- If a lift's last limit switch fails, this holds the buffer that ends the stroke.
- Datum: underside of the plate on top of the mast, from which it hangs.
- The carriage's top must stop 198 below the datum.
- The buffer is bought: 40 diameter, 35 high, with an M8 stud 13 long.
- A chain 27 × 17 runs past, its axis 65 from the post's.
- Push: 16 kN of drive less 4.4 kN of empty decks, over two posts, is 5.8 kN upward each.
- Damp air. Two to a lift, 240 a year.

The length follows from the stroke: 198 less 35 of buffer leaves 163. The load is pure compression, so a plain round bar will do.

A diameter of 35 backs the 40 mm buffer almost to its rim, so the rubber can't fold over the end, and it stays well clear of the chain. The stress is only 5,800 / 962 = 6 MPa; the buffer's face sets the size, and strength does not.

The bar is S235, sawn to length, and its upper end is welded to the plate. The lower end has an M8 hole 18 deep, which leaves 5 mm beyond the buffer's stud, so the buffer seats on its face before the stud can bottom. A worn buffer then unscrews by hand. Bare S235 rusts in damp air, so the post is painted together with its plate after welding, with the hole plugged to keep paint off the thread.

The model, in build123d:

```python
"""Stop post. It carries the buffer that ends the lift's stroke. Z points up from its lower end, where the buffer sits; the plate's underside is at z = 163"""

from build123d import *

BASE_TOP = 182
PAD_T = 12
FOOT_T = 15
FOOT_Z = BASE_TOP + PAD_T
FOOT_TOP = FOOT_Z + FOOT_T
BEAM_Z = 2890
HEAD_T = 15
LIFT = 1750
CAR_H = 324
BUFFER_H = 35
LOWER_CAR_Z = FOOT_TOP + BUFFER_H
UPPER_CAR_Z = LOWER_CAR_Z + CAR_H + BUFFER_H
STOP_POST_D, STOP_POST_L = 35, BEAM_Z - HEAD_T - LIFT - UPPER_CAR_Z - CAR_H - BUFFER_H
Z = Vector(0, 0, 1)
CUT = Mode.SUBTRACT


def rod(d, start, way, length, mode=Mode.ADD):
    add(Solid.make_cylinder(d / 2, length, Plane(origin=start, z_dir=way)), mode=mode)


def holes(d, points, way=Z, start=-1, length=40):
    """Holes along way; a point gives the two other coordinates, in the order x, y, z."""
    k = [abs(v) for v in way].index(1)
    add([Solid.make_cylinder(d / 2, length, Plane(origin=(*p[:k], start, *p[k:]), z_dir=way)) for p in points], mode=CUT)


with BuildPart() as part:
    rod(STOP_POST_D, (0, 0, 0), Z, STOP_POST_L)
    holes(8, [(0, 0)], Z, 0, 18)

result = part.part
```
